Users must see the rotor stop through this lid, and a 0.4 g tube flying off at 34 m/s must stay under it. Sizes in mm, lid shut, from the rotor axis (y rearward) and the bench.

It rests on a deck that climbs from height 65 at y −74 to 84 at y 60. Behind the deck rises a hump, arched across at radius 99, its crest at height 107 at y 78 and falling 2.5° rearward. The hump's front face is an arc of radius 120 about (0, −44.5) at height 91 and leans back 8°. The loaded rotor sweeps radius 58.8 at height 65 and 57.8 from 69 to 80, narrows to 55 at 82 and ends at 83; keep 2 clear. It turns on two 3 mm pins at y 85, height 97.5, through 6 wide slots at x ±15.4, and must stop at 53° against ribs with their rear face at y 75.8, heights 81 to 88. A wire spring on each pin presses up under the lid at y 70, beside the arm.

At the front a slot 19 wide, y −70.8 to −65.3, leads to a sprung hook with its edge at y −67.8, height 61.2, which yields forward. A switch plunger at (4.2, −67.8) must be pushed down to height 58. A lid let go before the hook catches must spring back. Cleaned with 70% ethanol; 5,000 a year.

Polycarbonate is clear and tough, so one 2.2 mm shell serves as both window and guard. It is injection moulded in a polished mould. The front leans 37° from upright, steep enough to pass over the rotor's corners with more than 2 mm.

Two arms drop through the slots and carry the pin holes, 3.2 mm for 3 mm pins. Below the pins each arm ends in a rounded tail, 18.5 mm from the pin's axis to its tip, which swings forward against its rib at 53°.

The striker is 16.5 mm wide and splits into two prongs of 5.7 mm; one of them lands on the plunger at height 58. Each prong has a 1.3 mm barb, of which 1.1 mm lies under the hook. The barb's 24° ramp runs right up to its edge. With no flat for the hook to stand on, a lid that is not latched is pushed back up. The striker is 1.7 mm thick at its tip, which leaves 0.5 mm between its back and the rear of its slot, more than the play at the pins. At 2.2 mm thick it would clear by only 0.04 mm, and could rub there and hold an unlatched lid down.

Hinge eyes and barbs need slides. A shallow recess at the front takes the thumb.

The model, in CadQuery:

```python
"""Lid."""

import cadquery as cq
from math import cos, radians, sin, tan

DRAFT, RIB_DRAFT = 1.5, 0.6
REACH = 170  # cutting forms reach this far out, well past the case
DECK_R, DECK_APEX = 920, (121, 86.2)  # y, z
HUMP_R = 99
HUMP_TOP = (78, 107)
HUMP_TILT = 2.5
SCOOP_R = 120
SCOOP_Y = -44.5
SCOOP_LEAN = 8
SCOOP_BLEND = 4
HINGE_Y = 85
HINGE_Z = 97.5
ARM_X, ARM_T, ARM_LOW, ARM_NOSE = 15.4, 2.3, 91.6, 42
SLOT_Z = 91
HINGE_PIN_D = 3
PIN_PLAY = 0.2
TAIL_L, TAIL_R, TAIL_ANGLE, TAIL_BLEND = 16.5, 2, 27, 12  # is the stop when open
LID_T, LID_LEAN, LID_EDGE, LID_CORNER, LID_LAND = 2.2, 37, 6, 7.5, 0.8  # the front stands steep enough to clear the loaded rotor
LID_RIM = [(0, -74.3), (22, -71.7), (42.5, -63), (57, -49), (65.5, -31), (68.3, -8), (66.5, 20), (63, 50), (60, 100)]
CROWN_ALONG, CROWN_ACROSS, CROWN_APEX = 520, 160, (93, 110.5)
LID_BACK_R, LID_BACK_Y, LID_BACK_LEAN = 97, -15, 10
LID_GAP, HUMP_GAP = 0.6, 2.5  # over the hump, and before its face
RELIEF_X, RELIEF_Y, RELIEF_D, RELIEF_Z = 72, 72, 40, (100, 80)  # blunts the rear corners, where the sides run out over the hump
THUMB_W, THUMB_Y = 16, -69.4
STRIKER_W, PRONG_W, PRONG_R = 16.5, 5.7, 2.5
BARB_Y, BARB_Z, BARB, STRIKER_TIP = -67.6, 60.9, 1.3, 58  # the ramp runs up to the barb's edge, so the hook throws an unlatched lid back


def slope(degrees):
    return tan(radians(degrees))


def block(x, y, w, d, z0, z1, draft=RIB_DRAFT):
    """A rib, pad or pocket that is w x d at z0 and widens toward z1."""
    grow = 2 * abs(z1 - z0) * slope(draft)
    return (
        cq.Workplane("XY", origin=(x, y, z0))
        .rect(w, d)
        .workplane(offset=z1 - z0)
        .rect(w + grow, d + grow)
        .loft(ruled=True)
    )


def post(x, y, d, z0, z1, draft=RIB_DRAFT):
    """A boss or bore that is d across at z0 and widens toward z1."""
    height = abs(z1 - z0)
    cone = cq.Solid.makeCone(
        d / 2, d / 2 + height * slope(draft), height, cq.Vector(x, y, z0), cq.Vector(0, 0, z1 - z0)
    )
    return cq.Workplane(obj=cone)


def deck_z(y):
    return DECK_APEX[1] - DECK_R + (DECK_R**2 - (y - DECK_APEX[0]) ** 2) ** 0.5


def skirt(half, inset, z0, z1):
    """A round-nosed body with a flat back. Its wall passes through each (x, y, z) of the half outline and leans in by its angle."""
    rows = [(-x, *rest) for x, *rest in half[:0:-1]] + half
    spots = [cq.Vector(row[0], row[1], 0) for row in rows]
    inward = [
        cq.Vector(1, -1, 0),
        *(cq.Vector(0, 0, 1).cross(b - a).normalized() for a, b in zip(spots, spots[2:])),
        cq.Vector(-1, -1, 0),
    ]
    runs = [sum((b - a).Length for a, b in zip(spots[:k], spots[1:])) for k in range(len(spots))]
    outlines = []
    for level in (z0, z1):
        points = [
            cq.Vector(x, y, level) + way * (inset + (level - z) * slope(lean))
            for (x, y, z, lean), way in zip(rows, inward)
        ]
        outlines.append(
            cq.Wire.assembleEdges(
                [cq.Edge.makeSpline(points, parameters=runs), cq.Edge.makeLine(points[-1], points[0])]
            )
        )
    return cq.Workplane(obj=cq.Solid.makeLoft(outlines, True))


def hump(inset):
    return (
        cq.Workplane("XZ")
        .cylinder(3 * REACH, HUMP_R - inset)
        .translate((0, 0, -HUMP_R))
        .rotate((0, 0, 0), (1, 0, 0), -HUMP_TILT)
        .translate((0, *HUMP_TOP))
    )


def scoop(deeper, wider):
    """The room over the deck and before the hump's face."""
    deck = cq.Workplane("YZ", origin=(0, DECK_APEX[0], DECK_APEX[1] - DECK_R)).cylinder(2 * REACH, DECK_R - deeper)
    return (
        post(0, SCOOP_Y, 2 * (SCOOP_R + wider - SLOT_Z * slope(SCOOP_LEAN)), 0, REACH, SCOOP_LEAN)
        .rotate((0, SCOOP_Y, 0), (0, SCOOP_Y, 1), -90)
        .cut(deck)
        .faces("%CYLINDER")
        .edges()
        .fillet(SCOOP_BLEND + wider)
    )


def lid_form(inset):
    """The shut lid as a solid body, or the room inside it."""
    crown_axis = CROWN_APEX[1] - CROWN_ALONG
    crown = (
        cq.Workplane("XZ", origin=(0, CROWN_APEX[0], 0))
        .moveTo(0, CROWN_APEX[1] - CROWN_ACROSS)
        .circle(CROWN_ACROSS - inset)
        .revolve(25, (0, crown_axis), (1, crown_axis))
    )
    back = post(0, LID_BACK_Y, 2 * (LID_BACK_R - inset - 30 * slope(LID_BACK_LEAN)), SLOT_Z + 30, 0, LID_BACK_LEAN)
    return (
        skirt([(x, y, deck_z(y), LID_LEAN) for x, y in LID_RIM], inset / cos(radians(LID_LEAN)), 60 - inset, 115)
        .intersect(back)
        .edges()
        .filter(lambda e: e.BoundingBox().zlen > 1)
        .fillet(LID_CORNER - inset)
        .intersect(crown)
        .faces("%TORUS")
        .edges()
        .fillet(LID_EDGE - inset)
    )


def lid_seat():
    """What the shut lid stands on or clears: the deck and the hump."""
    form = hump(-LID_GAP)
    for side in (-1, 1):
        form = form.union(post(side * RELIEF_X, RELIEF_Y, RELIEF_D, *RELIEF_Z, SCOOP_LEAN))
    return (
        form
        .union(cq.Workplane("XY").box(2 * REACH, 2 * REACH, 2 * (DECK_APEX[1] + 1)))
        .cut(scoop(0, -HUMP_GAP))
    )


def thumb_recess(inset):
    return block(0, THUMB_Y - 5, THUMB_W + 2 * inset, 10 + 2 * inset, deck_z(THUMB_Y) + LID_T - 1.5 * inset, HUMP_TOP[1], DRAFT)


turn = radians(TAIL_ANGLE)
across, down = cq.Vector(cos(turn), sin(turn), 0), cq.Vector(sin(turn), -cos(turn), 0)
tail = cq.Vector(HINGE_Y, HINGE_Z, 0) + down * TAIL_L
tail_back, tail_tip, tail_front = tail + across * TAIL_R, tail + down * TAIL_R, tail - across * TAIL_R
throat = (HINGE_Y - 1.5, ARM_LOW)
arm = (
    cq.Workplane("YZ", origin=(-ARM_T, 0, 0))
    .moveTo(ARM_NOSE, 106)
    .lineTo(76, 108)
    .lineTo(HINGE_Y + 4, HINGE_Z + 3)
    .lineTo(HINGE_Y + 8.5, HINGE_Z - 4.8)
    .lineTo(tail_back.x, tail_back.y)
    .threePointArc((tail_tip.x, tail_tip.y), (tail_front.x, tail_front.y))
    .lineTo(*throat)
    .lineTo(ARM_NOSE + 18, ARM_LOW)
    .tangentArcPoint((ARM_NOSE, 106), relative=False)
    .close()
    .extrude(2 * ARM_T)
    .edges(cq.selectors.NearestToPointSelector((0, *throat)))
    .fillet(TAIL_BLEND)
    .intersect(block(0, HINGE_Y, ARM_T, REACH, HINGE_Z - TAIL_L - TAIL_R, CROWN_APEX[1]))
    .cut(cq.Workplane("YZ", origin=(0, HINGE_Y, HINGE_Z)).cylinder(2 * ARM_T, (HINGE_PIN_D + PIN_PLAY) / 2))
)

root = deck_z(THUMB_Y) + 1
barb = (
    cq.Workplane("YZ", origin=(-STRIKER_W, 0, 0))
    .polyline([
        (THUMB_Y, root), (BARB_Y, BARB_Z), (BARB_Y - BARB, BARB_Z),
        (BARB_Y, STRIKER_TIP), (BARB_Y + 1.7, STRIKER_TIP), (BARB_Y + 1.9, root + 8),  # the back clears its slot by more than the pins' play
    ])
    .close()
    .extrude(2 * STRIKER_W)
)
striker = (
    block(0, BARB_Y, STRIKER_W, REACH, STRIKER_TIP, HINGE_Z)
    .faces("<Z")
    .edges("|Y")
    .fillet(PRONG_R)
    .intersect(barb)
    .cut(block(0, BARB_Y, STRIKER_W - 2 * PRONG_W, REACH, STRIKER_TIP, HINGE_Z, -RIB_DRAFT))
)

lid = (
    lid_form(0)
    .cut(thumb_recess(0))
    .cut(lid_form(LID_T).cut(thumb_recess(LID_T)))
    .cut(lid_seat())
    .intersect(skirt([(x, y, deck_z(y), 1) for x, y in LID_RIM], LID_LAND, 60, 115))
    .union(arm.translate((-ARM_X, 0, 0)))
    .union(arm.translate((ARM_X, 0, 0)))
    .union(striker)
)

result = lid
```
